We need the screw that turns a small gear motor's rotation into the pull of an underwater gripper, and that holds the grip when power is off. Zero is the front face of a fixed 3 mm web, plus toward the jaws. A 6 x 12 x 4.5 mm thrust bearing sits on each side of the web, clamped by a thin M6 nut in front. The bronze drive nut has 8 mm of M6 x 1 thread, whose rear end travels from 9 to 22.5 mm; the push rod comes back to 32 mm. The motor's 4 mm shaft, with a flat, ends at -11.5 mm, and its boss at -21.5 mm, behind a 12.4 mm bore that has its floor at -19.5 mm and a key hole at -14 mm. Force reaches 1.15 kN and torque 0.7 N m, in dry air. Build rate: 40 a year.

Holding without power asks for a shallow thread. M6 x 1 climbs at 3.4°, well below its friction angle, so a load can't turn it back.

One piece of stainless 316 serves as screw, bearing seat and coupling. Thread and seat are turned in one chucking, so that the bearings sit square; the motor's socket follows from the other end.

The thread runs to 30.5 mm, where it still nearly fills the drive nut at full stroke and stops 1.5 mm short of the push rod. The 6 mm shank passes both bearings to a shoulder at -7.5 mm, and the M6 nut clamps them against it, so pull and push both go into the web. The worst force gives 1,150 / 17.9 = 64 MPa at the core, 86 with torsion.

Behind the shoulder a 10 mm collar has a 4.02 mm socket, 9 mm deep. An M3 set screw at -14 mm, in line with the key hole, bears on the shaft's flat.

The part in CadQuery (millimetres):

```python
"""Lead screw. The web's front face, the brief's zero, lies at z = -116.5 here; +z is toward the jaws."""

import cadquery as cq

LEAD_SCREW_D, LEAD_SCREW_TIP = 6, -86  # the rod can go 1.5 past shut
WEB_BACK = -119.5
BEARING_W = 4.5
SCREW_SHOULDER = WEB_BACK - BEARING_W
MOTOR_SHAFT = 4
COUPLING_D, COUPLING_END, GRUB_Z, GRUB_ANGLE = 10, -135.5, -130.5, 45
COUPLING_DEPTH = 9

grub = (
    cq.Workplane("YZ", origin=(0, 0, GRUB_Z))
    .circle(3 / 2)
    .extrude(COUPLING_D / 2)
    .rotate((0, 0, 0), (0, 0, 1), GRUB_ANGLE)
)

screw = (
    cq.Workplane("XY", origin=(0, 0, COUPLING_END))
    .circle(COUPLING_D / 2)
    .extrude(SCREW_SHOULDER - COUPLING_END)
    .faces("<Z")
    .workplane()
    .hole(MOTOR_SHAFT + 0.02, COUPLING_DEPTH)
    .faces("<Z or >Z")
    .edges()
    .chamfer(0.3)
    .faces(">Z")
    .workplane()
    .circle(LEAD_SCREW_D / 2)
    .extrude(LEAD_SCREW_TIP - SCREW_SHOULDER)
    .faces(">Z")
    .edges()
    .chamfer(0.7)
    .cut(grub)
)

result = screw
```
